- Holds and shields two work lamps at the left front of a tracked mower.
- Datum: top front edge of the frame's front crossmember, on the centre plane. Its top is flat, 52 mm deep, and takes welds.
- Lamps: 50 mm in diameter, 40.5 mm deep with the lens, each with one M5 thread in its back, 16 mm above its centre.
- They must look over the lowered dozer blade, whose top is 39 mm up and about 300 mm ahead.
- The deck's lift levers swing to 66 mm behind the datum, about 85 mm up.
- Branches, thrown stones, rain; lamps are changed with a hex key.
- One a machine, 400 a year.

The lamps need a guard in front and a seat behind, inside the 66 mm that the levers leave. The pod's sheet starts 16 mm behind the crossmember's edge and is 45 mm deep, so its back stands at 61 mm and the screw heads still clear the levers.

It is one 2 mm sheet of DC01, which folds tightly, with three round bars welded to its face. The face turns back into a roof, and the roof turns down into a 34 mm tab. Each lamp hangs on that tab by its own screw, with its centre 87 mm above the crossmember, 48 mm higher than the lowered blade.

The lenses end 0.5 mm behind the face. Eight slots, 8.5 mm high with 3 mm bars between, let most of the light out, but alone the bars don't keep branches off: they are 2 mm thick and about 120 mm long, and a push of about 25 N in the middle bends one onto a lens. So three 6 mm round steel bars stand in front of the slots, two upright, 190 and 232 mm from the centre plane, and one that leans with the face's outer edge, from 274 mm at the top to 245 mm at the foot, all welded to every bar they cross and to the solid sheet above and below; they take the branches, and leave the bars no more than 42 mm free in front of the lenses.

A round bar spans 89 mm between the solid sheet above and below. Even with its ends free to turn, it takes 4 x 235 x 21.2 / 89 = 224 N in the middle before it yields, and gives 0.25 mm, half the gap to the lenses. The end of a thin branch can still push between the round bars: at 42 mm, 25 N bends a slot bar by 25 x 42³ / (192 x 210000 x 2) = 0.02 mm, and it yields at about 8 x 200 x 2 / 42 = 76 N, so a harder jab can dent it. The round bars shade up to a sixth of a lens, and about 60% of the light still gets out. Their fronts are 10 mm behind the crossmember's edge.

A slanted cheek folds back along the inner edge and stiffens the face. The face's foot is straight for 145 mm, for the weld.

The model, in FreeCAD:

```python
"""Left pod. The origin lies on the machine's centre plane, at the front of the pod's face: 16 mm behind the brief's datum and 367 mm below it. +x is the machine's left, +y its rear, +z up."""

import math
import FreeCAD as App
import Part
from FreeCAD import Vector

X = Vector(1, 0, 0)
Y = Vector(0, 1, 0)
THIN = 2
WALL = 5
CLEAR = {3: 3.4, 4: 4.5, 5: 5.5, 6: 6.6, 8: 9, 10: 11, 12: 13}  # clearance holes by thread
RAIL_Z = 372
CROSS_TOP = RAIL_Z - WALL
POD_TOP = 492
POD_DEPTH = 45
POD_TAB = 34
POD_OUT, POD_HIP_Z, POD_FOOT_OUT, POD_FOOT_IN, POD_TOP_IN = 297, 464, 250, 105, 168
POD_SLOTS, POD_SLOT_H, POD_SLOT_PITCH, POD_SLOT_TOP = 8, 8.5, 11.5, 475
GUARD_D, GUARD_LAP, GUARD_SINK = 6, 7, 0.2  # round bars across the slots: their lap on the solid sheet at each end, and how far the welds sink them into the face
GUARD_X = ((190, 190), (232, 232), (274, 245))  # at the top and at the foot
LAMP_X = (206, 258)
LAMP_Z = 454
LAMP_SCREW_UP = 16


def folded(t, points, r=None):
    """Section of a folded sheet: points are the mould line of one face, and the metal lies to their left."""
    r, p = r or t, [Vector(*q) for q in points]
    ways = [(b - a).normalize() for a, b in zip(p, p[1:])]
    lefts = [Vector(-w.y, w.x, 0) for w in ways]
    faces = []
    for depth in (0, t):
        edges = []
        at = p[0] + lefts[0] * depth
        for k in range(1, len(p) - 1):
            turn = math.atan2(ways[k - 1].cross(ways[k]).z, ways[k - 1].dot(ways[k]))
            reach = r + t if turn > 0 else -r  # from the mould line to the bend's centre, to the left
            back = reach * math.tan(turn / 2)
            start, end = p[k] - ways[k - 1] * back + lefts[k - 1] * depth, p[k] + ways[k] * back + lefts[k] * depth
            centre = p[k] - ways[k - 1] * back + lefts[k - 1] * reach
            middle = centre + (lefts[k - 1] + lefts[k]).normalize() * (depth - reach)
            edges += [Part.makeLine(at, start), Part.Arc(start, middle, end).toShape()]
            at = end
        edges.append(Part.makeLine(at, p[-1] + lefts[-1] * depth))
        faces.append(edges)
    first = Part.makeLine(p[0] + lefts[0] * t, p[0])
    last = Part.makeLine(p[-1], p[-1] + lefts[-1] * t)
    return Part.Face(Part.Wire(faces[0] + [last] + faces[1][::-1] + [first]))


def flange(points, place, way, length):
    """A folded sheet that runs from place along way; its section's x lies along +y."""
    section = folded(THIN, points)
    section.Placement = App.Placement(place, App.Rotation(Y, way.cross(Y), way, "ZXY"))
    return section.extrude(Vector(way).normalize() * length)


def slot(x0, x1, z):
    """A round-ended slot through the face, from x0 to x1 overall."""
    r = POD_SLOT_H / 2
    a, b = Vector(x0 + r, 0, z - r), Vector(x1 - r, 0, z - r)
    c, d = Vector(x1 - r, 0, z + r), Vector(x0 + r, 0, z + r)
    wire = Part.Wire([
        Part.makeLine(a, b),
        Part.Arc(b, Vector(x1, 0, z), c).toShape(),
        Part.makeLine(c, d),
        Part.Arc(d, Vector(x0, 0, z), a).toShape(),
    ])
    return Part.Face(wire).extrude(Y * THIN)


def between(a, b, z):
    return a[0] + (b[0] - a[0]) * (z - a[1]) / (b[1] - a[1])


eave = POD_TOP - 2 * THIN
foot_in, top_in, foot_out, hip = (POD_FOOT_IN, CROSS_TOP), (POD_TOP_IN, eave), (POD_FOOT_OUT, CROSS_TOP), (POD_OUT, POD_HIP_Z)
slant = Vector(POD_TOP_IN - POD_FOOT_IN, 0, eave - CROSS_TOP)

# Slotted face
corners = [Vector(x, 0, z) for x, z in (foot_in, foot_out, hip, (POD_OUT, eave), top_in)]
part = Part.Face(Part.makePolygon(corners + corners[:1])).extrude(Y * THIN)
hip_middle = Vector(POD_OUT, THIN / 2, POD_HIP_Z)
part = part.makeFillet(8, [e for e in part.Edges if e.CenterOfMass.distanceToPoint(hip_middle) < 0.001])
slots = []
for z in (POD_SLOT_TOP - k * POD_SLOT_PITCH for k in range(POD_SLOTS)):
    x0, x1 = between(foot_in, top_in, z) + 11, min(between(foot_out, hip, z), POD_OUT) - 9
    slots.append(slot(x0, x1, z))
part = part.cut(slots)

# Folded top and inner side
top = flange(
    [(POD_DEPTH, POD_TOP - POD_TAB), (POD_DEPTH, POD_TOP), (0, POD_TOP), (0, eave - 1)],
    Vector(POD_TOP_IN + 1, 0, 0), X, POD_OUT - POD_TOP_IN - 1)
inner = flange(
    [(POD_DEPTH - 8, 2 * THIN), (0, 2 * THIN), (0, -0.5)],
    Vector(POD_FOOT_IN, 0, CROSS_TOP) + Vector(slant).normalize() * 4, slant, slant.Length - 5)
part = part.multiFuse([top, inner]).removeSplitter()

# Lamp screws
part = part.cut([
    Part.makeCylinder(CLEAR[5] / 2, THIN + 2, Vector(x, POD_DEPTH - THIN - 1, LAMP_Z + LAMP_SCREW_UP), Y)
    for x in LAMP_X
])

# Guard bars
guard_top = POD_SLOT_TOP + POD_SLOT_H / 2 + GUARD_LAP
guard_foot = POD_SLOT_TOP - (POD_SLOTS - 1) * POD_SLOT_PITCH - POD_SLOT_H / 2 - GUARD_LAP
guards = []
for x_top, x_foot in GUARD_X:
    lean = Vector(x_top - x_foot, 0, guard_top - guard_foot)
    guards.append(Part.makeCylinder(GUARD_D / 2, lean.Length, Vector(x_foot, GUARD_SINK - GUARD_D / 2, guard_foot), lean))
part = part.multiFuse(guards).removeSplitter()

result = part
Part.show(result)
```
